The front cover of a robot's fork is a 4 mm thermoformed ABS shell that weighs less than 3 kg. No screw may show on its outside, so it needs a hidden fixing to the metal wall behind it.

- The wall is upright, 192 mm wide and 4 mm thick.
- Three M5 x 16 screws come through it from behind, at -70, 0 and 70 mm from the middle.
- Their line is 12.5 mm below the flat inside of the cover's top.
- The part joins the cover's top for good; the screws are undone for service.
- Only the cover's weight and knocks in handling load it.
- Indoor use; 300 a year.

The part has to bond to the cover and hold a thread. ABS bar does both: it glues well to an ABS shell, and it swells with heat at the same rate, so the long joint isn't strained.

I saw a 25 x 25 mm bar to 192 mm, the width of the wall. The square section puts its middle on the screws' line when its top lies against the cover. The glued face is 192 x 25 = 4,800 mm², ample for a light shell.

Three M5 holes are tapped 17 mm deep in the face toward the wall. The screws reach 12 mm into them, 2.4 diameters, because threads in plastic need more length than in metal. No moulded part or insert is needed for 300 a year.

CAD program (CadQuery, mm):

```python
"""Nose batten."""

import cadquery as cq

BULKHEAD_HALF = 96
BATTEN_SCREWS = (-70, 0, 70)
BATTEN = 25

batten = (
    cq.Workplane("XY")
    .box(BATTEN, 2 * BULKHEAD_HALF, BATTEN)
    .translate((-BATTEN / 2, 0, 0))
    .faces(">X")
    .workplane(origin=(0, 0, 0))
    .pushPoints([(y, 0) for y in BATTEN_SCREWS])
    .hole(5, 17)
)

result = batten
```
